The guard stands in front of a jig saw's blade and keeps a stray finger from it, without hiding the cutting line.

- It hangs from the saw's nose. The two housing halves close on it and offer facing round sockets of 2.05 mm bore on one cross line, with their bottoms 22.2 mm apart.
- The nose's floor, 7 mm below that line, can steady the guard front and back.
- The work face is 70 mm below the line. The guard should end 15 to 22 mm above the work.
- When the sole is tilted, a screw head swings through the middle, about 35 mm below the line. It reaches 0.8 mm ahead of the line.
- A finger may push with 20 N at the lower end; the guard must spring back.

Sawdust and damp hands. 100,000 pieces a year.

Thin wire hides least, so the guard is a narrow hairpin of 2 mm spring steel wire, bent in one plane. Its two legs stand 3.5 mm apart and the user looks past them. At the top the ends turn outward to 11 mm each side and drop into the sockets, so closing the housing fastens the guard.

The legs are 50.5 mm long, which puts the lower bend's underside about 19 mm above the work.

Hung upright, the back of the wire would be 1 mm behind the socket line, in the screw head's way. The guard is therefore mounted leaning 4° forward. At 35 mm down, the wire's back is then 35 x tan 4° - 1 = 1.4 mm ahead of the line, and it clears the head by 0.6.

A 20 N push, 43.5 mm below the nose's floor, bends the two legs to 870 / 1.57 = 550 MPa, which spring steel bears. Zinc plating keeps off rust, and baking afterwards prevents brittleness.

The model, in OpenSCAD:

```openscad
// Finger guard, drawn upright, before it leans. z = 0 is the work face, 70 mm below the socket line.

$fn = 96;

SIDE = [0, 1, 0];  // normal of the parting plane of the housing
GUARD_Z = [19.5, 70];
GUARD_WIRE = 2;
GUARD_R = 2.75;
GUARD_END = 11;

low = GUARD_Z[0];
high = GUARD_Z[1];
bend = GUARD_R - 0.01;
eps = 0.01;

module wire(length) {
    cylinder(d = GUARD_WIRE, h = length);
}

// quarter turn about the origin, from the angle start
module elbow(start) {
    rotate(start)
        rotate_extrude(angle = 90)
            translate([bend, 0])
                circle(d = GUARD_WIRE);
}

module leg() {
    // drawn flat, then stood up in the YZ plane
    rotate([90, 0, 90]) {
        translate([GUARD_R - bend, low + bend])
            elbow(-90);
        translate([GUARD_R, low + bend - eps])
            rotate([-90, 0, 0])
                wire(high - low - 2 * bend + 2 * eps);
        translate([GUARD_R + bend, high - bend])
            elbow(90);
        translate([GUARD_R + bend - eps, high])
            rotate([0, 90, 0])
                wire(GUARD_END - GUARD_R - bend + eps);
    }
}

module guard() {
    union() {
        leg();
        mirror(SIDE) leg();

        // short straight that joins the two legs
        translate([0, GUARD_R - bend + eps, low])
            rotate([90, 0, 0])
                wire(2 * (GUARD_R - bend + eps));
    }
}

guard();
```
